A palletizing robot's cables rise along its swing axis from a clamp low in the pedestal; this part holds that clamp on the axis, over a Ø500 opening in the 40 mm steel floor plate. Measured from the axis and the plate's top, the clamp's middle lies 100 mm up; the bought clamp block is 112 mm wide and 18 high, seats 23 mm from the axis and takes two M6 screws 96 mm apart, and its back half must stay put while it is open. The part carries about 2 kg of cable and a fitter's pull of 100 N, indoors in dust, and must return to within 2 mm of its place after removal. Ø36 screwdrivers pass upward 162 mm out from the axis, 43 mm to each side of the part's centre line. 300 are needed a year.

The clamp hangs over a hole, so the part is a cantilever from the plate's edge. One strip of 8 mm S235, laser-cut and bent once at 12 mm inside radius, gives foot and upright without a weld.

The strip is 40 mm wide, which leaves 5 mm beside each screwdriver. Its foot lies on the plate for 70 mm, with two M8 screws and two dowels. A pull of 100 N and the cable's 20 N at 275 mm give 33 N m; at the front screw hole, 31 × 8 mm of section, that is 100 MPa of 235.

The dowel holes are Ø6.3 for Ø6 pins, 50 mm apart. Their play lets the clamp stray by 0.3 / 50 × 285 = 1.7 mm.

The head widens to 124 mm for the M6 threads, which are tapped straight into the 8 mm. Two Ø6 holes 12 mm below them take spring pins, on which the open clamp's back half rests.

The model, in FreeCAD:

```python
"""Harness bracket. Reaches from the floor plate over its opening, and holds the harness's lowest clamp on axis 1, the swing axis. z = 0 is the plate's underside; its top lies at z = 40"""

import math
import FreeCAD as App
import Part
from FreeCAD import Vector

CLEARANCE = {8: 9}
PLATE_T = 40
CROSS_PIN = 6  # spring pins, 6.5 across until they are driven in
PLATE_OPENING = 500
BASE_WINDOW = (72, 28)  # where the harness turns down into the pedestal
TWIST_Z = 140
CLAMP_WALL = 9
t, w, bend, face, heel, neck, ear = 8, 40, 12, -BASE_WINDOW[1] / 2 - CLAMP_WALL, -320, 100, 14  # its foot lies between the paths of the two screwdrivers
TWIST_SEAT, TWIST_DOWEL, TWIST_PLAY = Vector(0, (heel - PLATE_OPENING / 2) / 2, PLATE_T), 6, 0.3  # where that foot lies on the floor plate
TWIST_FOOT_HOLES = [(-10, CLEARANCE[8]), (10, CLEARANCE[8]), (-25, TWIST_DOWEL + TWIST_PLAY), (25, TWIST_DOWEL + TWIST_PLAY)]  # y from the seat, d
CLAMP_D = 6
TWIST_CLAMP = [(x, TWIST_Z) for x in (-48, 48)]
TWIST_LEDGE = [(x, z - 1.5 * CLAMP_D - (CROSS_PIN + TWIST_PLAY) / 2) for x, z in TWIST_CLAMP]  # the open clamp rests on two spring pins
TWIST_EAR = [(w / 2, neck, 0), (*TWIST_LEDGE[1], ear), (*TWIST_CLAMP[1], ear)]
TWIST_HEAD = TWIST_EAR + [(-x, z, r) for x, z, r in TWIST_EAR[::-1]]


def belt(circles, y):
    """The face at y inside an outline that wraps the circles."""
    circles = [(Vector(x, y, z), r) for x, z, r in circles]
    runs = []
    for (a, ra), (b, rb) in zip(circles, circles[1:] + circles[:1]):
        way = b - a
        angle = math.atan2(way.z, way.x) + math.asin((ra - rb) / way.Length) - math.pi / 2
        out = Vector(math.cos(angle), 0, math.sin(angle))
        runs.append((a + out * ra, b + out * rb, out, b, rb))
    edges = []
    for (start, end, out, centre, r), (following, _, next_out, _, _) in zip(runs, runs[1:] + runs[:1]):
        edges.append(Part.LineSegment(start, end).toShape())
        if (following - end).Length > 1e-6:
            middle = centre + (out + next_out).normalize() * r
            edges.append(Part.Arc(end, middle, following).toShape())
    return Part.Face(Part.Wire(edges))


def side(y, z):
    return Vector(-w / 2, y, z)


# the foot and the upright, bent from one strip
outer = bend + t
bend_y, bend_z = face - outer, PLATE_T + outer
c = math.sqrt(0.5)
strip = Part.Wire([
    Part.LineSegment(side(heel, PLATE_T), side(bend_y, PLATE_T)).toShape(),
    Part.Arc(side(bend_y, PLATE_T), side(bend_y + outer * c, bend_z - outer * c), side(face, bend_z)).toShape(),
    Part.LineSegment(side(face, bend_z), side(face, neck)).toShape(),
    Part.LineSegment(side(face, neck), side(face - t, neck)).toShape(),
    Part.LineSegment(side(face - t, neck), side(face - t, bend_z)).toShape(),
    Part.Arc(side(face - t, bend_z), side(bend_y + bend * c, bend_z - bend * c), side(bend_y, PLATE_T + t)).toShape(),
    Part.LineSegment(side(bend_y, PLATE_T + t), side(heel, PLATE_T + t)).toShape(),
    Part.LineSegment(side(heel, PLATE_T + t), side(heel, PLATE_T)).toShape(),
])
bracket = Part.Face(strip).extrude(Vector(w, 0, 0))
head = belt(TWIST_HEAD, face).extrude(Vector(0, -t, 0))
bracket = bracket.fuse(head).removeSplitter()

holes = [Part.makeCylinder(CLAMP_D / 2, t, Vector(x, face, z), Vector(0, -1, 0)) for x, z in TWIST_CLAMP]
holes += [Part.makeCylinder(CROSS_PIN / 2, t, Vector(x, face, z), Vector(0, -1, 0)) for x, z in TWIST_LEDGE]
holes += [Part.makeCylinder(d / 2, t, TWIST_SEAT + Vector(0, y, 0)) for y, d in TWIST_FOOT_HOLES]

result = bracket.cut(holes)
Part.show(result)
```
